Coolant coming back from a customer's apparatus enters a chiller's bath from below. A part inside the bath must lead it in quietly and help to stir. Coordinates are in mm from the bath's axis at its inside floor: x right, y to the rear, z up.
- It starts on a stainless stub, 12 mm outside and 9 mm bore, whose top is at (35, 42, 0).
- The liquid's surface is at z = 159. Discharge below it.
- If the return hose comes off outside, the bath must not siphon empty.
- The bath is 160 mm across. A cooling coil with 128 mm inside diameter reaches up to z = 123; the lid reaches down to z = 186.
- An 85 mm flask centred on (−5, −18) is lowered in from above.
- Flow is 2 to 11 L/min of water with glycol or ethanol, −20 to 30 °C.
- Yearly need: 1,500.

Siphoning decides the shape. The pipe climbs above the surface, turns over and dips back in. At the crown, 172 mm above the floor, a 2 mm hole lets air in if the hose comes off, and the siphon breaks. The hole faces the bath's wall, so what squirts out in use stays inside.

It is bent from stainless 304 tube, 12 × 1 mm, which matches the stub's outside for welding. The bend radius of 24 mm is two diameters. It puts the top of the pipe at 178 mm, 8 mm under the lid.

The outlet's centre lies 25 mm under the surface, and its lowest edge clears the coil by nearly 7 mm. The pipe lies in an upright plane that passes 42 mm from the bath's axis, so the stream swirls the liquid. That plane also lies 50.1 mm from the flask's centre: 50.1 − 42.5 − 6 leaves 1.6 mm, a thin margin.

The part in build123d (millimetres):

```python
"""Return pipe.

The solid's origin is the middle of its foot, which is (35, 42, 0) in the brief. The corners in RETURN_PIPE are in the
cabinet's coordinates, where the brief's datum, the bath's axis at its inside floor, is (0, 92, 394).
"""

from build123d import *

HEIGHT = 590
SKIN = 1
BATH_Y = 92
TANK_DEPTH = 190
SEAL = 5
TANK_Z = HEIGHT - SKIN - SEAL - TANK_DEPTH  # its floor, inside
RETURN = (35, 42)
SIPHON_HOLE = 2
RETURN_TUBE = (12, 1)
RETURN_BEND = 24
Z = Vector(0, 0, 1)


def bath(place, z):
    return Vector(place[0], BATH_Y + place[1], z)


RETURN_PIPE = [bath(RETURN, TANK_Z), bath(RETURN, 600), bath((48, -29), 528)]


def facing(point, way):
    return Plane(Vector(point), z_dir=way).location


def holes(d, points, way=Z, shift=(0, 0, 0)):
    """Holes through the sheet that lies at each point."""
    with Locations(*[facing(Vector(p) + shift, way) for p in points]):
        Cylinder(d / 2, 10, mode=Mode.SUBTRACT)


def route(points, radius):
    """A centre line with rounded corners, from its first point."""
    points = [Vector(p) - Vector(points[0]) for p in points]
    with BuildLine() as line:
        FilletPolyline(*points, radius=radius) if len(points) > 2 else Line(*points)
    return line.wire()


def pipe(path, d, wall):
    with BuildPart() as part:
        with BuildSketch(Plane(path @ 0, z_dir=path % 0)):
            Circle(d / 2)
            Circle(d / 2 - wall, mode=Mode.SUBTRACT)
        sweep(path=path)
    return part.part


def siphon_hole():
    """Where the return pipe's crown is drilled from the side, and which way."""
    path, inward = route(RETURN_PIPE, RETURN_BEND), (RETURN_PIPE[2] - RETURN_PIPE[1]).cross(Z).normalized()
    return path.edges().filter_by(GeomType.CIRCLE)[0].arc_center + Z * RETURN_BEND - inward * RETURN_TUBE[0] / 2, inward


at, way = siphon_hole()
with BuildPart() as tube:
    add(pipe(route(RETURN_PIPE, RETURN_BEND), *RETURN_TUBE))
    holes(SIPHON_HOLE, [at], way)

result = tube.part
```
